- Holds a car's 36 mm radiator hose behind the cooling fan. The hose is laid in from the engine side and must come out again without tools.
- Sits on a flat plastic pedestal, 31 mm across the hose and 16 mm along it. The hose's axis runs 25 mm above, 19.5 mm in from the pedestal's edge that faces away from the fan's axis and 11.5 mm from the opposite edge.
- Below the axis the pedestal has a socket, 7.6 mm across the hose and 11 mm along it, through a 2.5 mm roof with free space beneath.
- Pushed on by hand at assembly, with no loose fixings.
- -30 to 100 °C, with engine vibration.
- Yearly need: 200,000.

One piece has to open, close and snap on, which suits polypropylene with a living hinge. It is injection moulded lying open and parted at mid-width, so a single profile carries every feature.

Two half rings of 18 mm inside radius and 3.2 mm wall close round the hose. The hinge between them is 0.4 mm thick with 2.2 mm free to bend. Folding it by 180° strains its skin by 0.2 x 3.14 / 2.2 = 29%, which unfilled PP bears and a glass-filled plastic would not.

The free half ends in a hook that catches 1.3 mm behind a tooth on the fixed half. A finger lifts it; I estimate 5 N, to be tested.

Below, two legs spring through the socket. Their barbs reach 0.8 mm past its edges and slope, so they draw the holder's feet down on the pedestal and take up play.

The part in FreeCAD (millimetres):

```python
"""Hose holder, lying open as moulded.

The origin is on the hose's axis, in the middle of the holder's width. x runs across the hose toward the hinge,
y away from the pedestal, whose top is at y = -25, and z along the hose.
SEAT_Z and HOLDER_Z are the heights of the pedestal's top and of the hose's axis; only their difference counts.
"""

import math

import FreeCAD as App
import Part
from FreeCAD import Vector

WALL = 2.5
RIB_DRAFT = 0.6
SEAT_Z = 78
HOLDER_Z = 103
HOLDER_R, HOLDER_T, HOLDER_W, HOLDER_HINGE_X = 18, 3.2, 16, 22.5
TOOTH_X, TOOTH_L, HOOK_CATCH, SNAP_T, SNAP_CATCH, CATCH_PLAY = 25, 10, 1.3, 1.7, 0.8, 0.3
TEETH, TOOTH_PITCH, TOOTH_H = 3, 2.5, 0.9
SOCKET = (7.6, 11)


def drawn(points, height=HOLDER_W / 2):
    """A convex outline on the middle plane, extruded and narrowing on the way."""
    inset = height * math.tan(math.radians(RIB_DRAFT))
    bottom = [Vector(x, y, 0) for x, y in points]
    top = []
    for i, p in enumerate(bottom):
        u = (p - bottom[i - 1]).normalize()
        v = (bottom[(i + 1) % len(bottom)] - p).normalize()
        top.append(p + (v - u) * (inset / u.cross(v).Length) + Vector(0, 0, height))
    return Part.makeLoft([Part.makePolygon(c + c[:1]) for c in (bottom, top)], True, True)


def span(x0, x1, y0, y1):
    return [(x0, y0), (x1, y0), (x1, y1), (x0, y1)]


outer, far, base = HOLDER_R + HOLDER_T, 2 * HOLDER_HINGE_X, SEAT_Z - HOLDER_Z
catch = base - WALL
arm, barb, reach = TOOTH_X + CATCH_PLAY, TOOTH_X - HOOK_CATCH, TOOTH_L + CATCH_PLAY + 0.1


def ring(x):
    """A full ring around the hose, drafted inside and out."""
    slope = HOLDER_W / 2 * math.tan(math.radians(RIB_DRAFT))
    body = Part.makeCone(outer, outer - slope, HOLDER_W / 2, Vector(x, 0, 0))
    return body.cut(Part.makeCone(HOLDER_R, HOLDER_R + slope, HOLDER_W / 2, Vector(x, 0, 0)))


# the jaws and the teeth end at y = 0, where the closed halves meet
holder = ring(0).fuse(ring(far))
root = 2 - TOOTH_X
rise = (2 - TOOTH_H) * (TOOTH_PITCH - 0.6) / TOOTH_H  # the flank runs on into the bar
for k in range(TEETH):
    y = -TOOTH_PITCH * k
    holder = holder.fuse(drawn([
        (root, y + rise),
        (-TOOTH_X, y - TOOTH_PITCH + 0.6),
        (-TOOTH_X, y - TOOTH_PITCH),
        (root, y - TOOTH_PITCH),
    ]))
holder = holder.common(drawn(span(-40, 90, -50, 0)))

# the toothed bar and its strap
holder = (
    holder.fuse(drawn(span(root - 0.5, 2.7 - TOOTH_X, -TOOTH_L, 0)))
    .fuse(drawn(span(-TOOTH_X, 2.7 - TOOTH_X, -TOOTH_L, 0.5 - TEETH * TOOTH_PITCH)))
    .fuse(drawn(span(root - 0.5, -19, -HOLDER_T, 0)))
)

# the hook
holder = (
    holder.fuse(drawn(span(far + 19, far + arm + 2, -HOLDER_T, 0)))
    .fuse(drawn(span(far + arm, far + arm + 2, -HOLDER_T, reach + 1.6)))
    .fuse(drawn([
        (far + barb, reach),
        (far + arm + 2, reach),
        (far + arm + 2, reach + 4.5),
        (far + arm + 0.7, reach + 4.5),
        (far + barb, reach + 0.8),
    ]))
)

for s in (-1, 1):
    holder = holder.fuse(drawn(span(s * 9 - 1, s * 9 + 1, base, -18)))
    holder = holder.fuse(drawn(span(HOLDER_HINGE_X + s * 2.4 - 1.3, HOLDER_HINGE_X + s * 2.4 + 1.3, -HOLDER_T, 0)))

holder = holder.fuse(drawn(span(-18, -6, base, base + 2), HOLDER_W / 2 + 3))

narrow = SOCKET[1] / 2 - 0.2
holder = holder.fuse(drawn(span(HOLDER_HINGE_X - 2, HOLDER_HINGE_X + 2, -0.5, -0.1), narrow))  # the living hinge
for s in (-1, 1):  # snap legs, whose sloping barbs draw the feet down
    x, tip = SOCKET[0] / 2 - 0.1, SOCKET[0] / 2 + SNAP_CATCH
    leg = [(x - SNAP_T, -19), (x, -19), (x, catch - 1.5), (x - SNAP_T, catch - 1.5)]
    foot = [
        (x - SNAP_T, catch + 0.1 + 0.3 * SNAP_T / (tip - x)),
        (tip, catch - 0.2),
        (tip, catch - 0.7),
        (x - 0.5, catch - 3.5),
        (x - SNAP_T, catch - 3.5),
    ]
    for points in (leg, foot):
        holder = holder.fuse(drawn([(s * u, y) for u, y in points], narrow))

result = holder.fuse(holder.mirror(Vector(0, 0, 0), Vector(0, 0, 1))).removeSplitter()
Part.show(result)
```
